Where a robot's cable harness leaves the hollow vertical axis, a clamp must hold it on that axis so that it twists without swinging. This part holds the clamp.

Datum: the vertical axis, at the height of a pad on the frame. The pad is left as cast.

- The pad begins 67 mm to one side of the axis. Two M8 threads lie 83 mm out, 36 mm apart.
- Nearer the axis, screw heads reach to 1 mm below the pad's height. Stay above them.
- The clamp is 92 × 30 mm and 46 mm deep, with two M6 screws 76 mm apart. Its back lies 23 mm from the axis and its middle 280 mm up.
- Allow for a 100 N sideways pull from the harness.
- No nuts behind the clamp.
- Quantity: 400 a year.

A bent angle joins a level pad to an upright clamp in one piece. The foot is 76 mm long, and the leg rises 297 mm, just past the clamp. Both are 96 mm wide, 4 mm more than the clamp.

Stiffness sets the thickness. With 6 mm of S235, a 100 N pull moves the clamp about 3 mm: 2 mm from the leg and 1 mm from the part of the foot that overhangs the pad. Sheet of half the thickness would give eight times as much, and the harness would swing. Stress at the bend is only about 50 MPa.

Six millimetres also hold full M6 threads for the clamp, so no nuts are needed. The foot is flat underneath and passes 1 mm over the screw heads when the pad is at its drawn height. As cast, the pad can lie a millimetre or more low; the foot would then rest on the heads and the clamp would lean. So the casting needs 3 mm of stock on the pad, milled off to the drawn height in one set-up with the face under those screws.

The blank is laser-cut and bent once, with a 6 mm inside radius. Its corners are rounded by 10 mm, and tumbling takes off the edges that could cut a cable jacket.

The model, in FreeCAD:

```python
"""Cable bracket. z = 0 is the pad's height; x = 0 is the clamp's back, 23 mm from the vertical axis, and x points away from that axis."""

import math
import FreeCAD as App
import Part
from FreeCAD import Vector

X, Y, Z = Vector(1, 0, 0), Vector(0, 1, 0), Vector(0, 0, 1)
CLEARANCE = {3: 3.4, 4: 4.5, 5: 5.5, 6: 6.6, 8: 9, 10: 11, 12: 13.5, 16: 17.5, 20: 22, 24: 25}


def rod(d, z0, z1, origin, out):
    return Part.makeCylinder(d / 2, z1 - z0, origin + out * z0, out)


def folded(t, length, width, left, corner=6):
    """A sheet that lies on z = 0 from x = 0 to length, with a leg of height left bent up at x = 0."""
    def at(x, z):
        return Vector(x, -width / 2, z)

    bend = 2 * t  # outer bend radius; the inner one is t, about the same centre
    outer = bend - bend * math.sqrt(0.5)
    inner = bend - t * math.sqrt(0.5)
    edges = [
        Part.LineSegment(at(0, left), at(0, bend)).toShape(),
        Part.Arc(at(0, bend), at(outer, outer), at(bend, 0)).toShape(),
        Part.LineSegment(at(bend, 0), at(length, 0)).toShape(),
        Part.LineSegment(at(length, 0), at(length, t)).toShape(),
        Part.LineSegment(at(length, t), at(bend, t)).toShape(),
        Part.Arc(at(bend, t), at(inner, inner), at(t, bend)).toShape(),
        Part.LineSegment(at(t, bend), at(t, left)).toShape(),
        Part.LineSegment(at(t, left), at(0, left)).toShape(),
    ]
    sheet = Part.Face(Part.Wire(edges)).extrude(Y * width)
    corners = [e for e in sheet.Edges if len(e.Vertexes) == 2 and abs(e.Length - t) < 0.01]
    return sheet.makeFillet(corner, corners)


CLAMP_W = 92
CLAMP_L = 30
CLAMP_SCREWS = 76
CLAMP_M = 6
BRACKET_T = 6
BRACKET_FOOT = 76
BRACKET_M = 8
BRACKET_RISE = {"axis": 280, "hose": 100}  # from the pad up to the clamp's middle; "hose" is a shorter bracket of the same kind

kind = "axis"

bracket = folded(BRACKET_T, BRACKET_FOOT, CLAMP_W + 4, BRACKET_RISE[kind] + CLAMP_L / 2 + 2, 10)

# bracket screws: clearance holes through the foot
holes = [rod(CLEARANCE[BRACKET_M], -0.5, BRACKET_T + 0.5, Vector(60, y, 0), Z) for y in (-18, 18)]
# clamp screws: tapped holes through the leg
holes += [rod(CLAMP_M, -0.5, BRACKET_T + 0.5, Vector(0, y, BRACKET_RISE[kind]), X) for y in (-CLAMP_SCREWS / 2, CLAMP_SCREWS / 2)]

result = bracket.cut(holes)
Part.show(result)
```
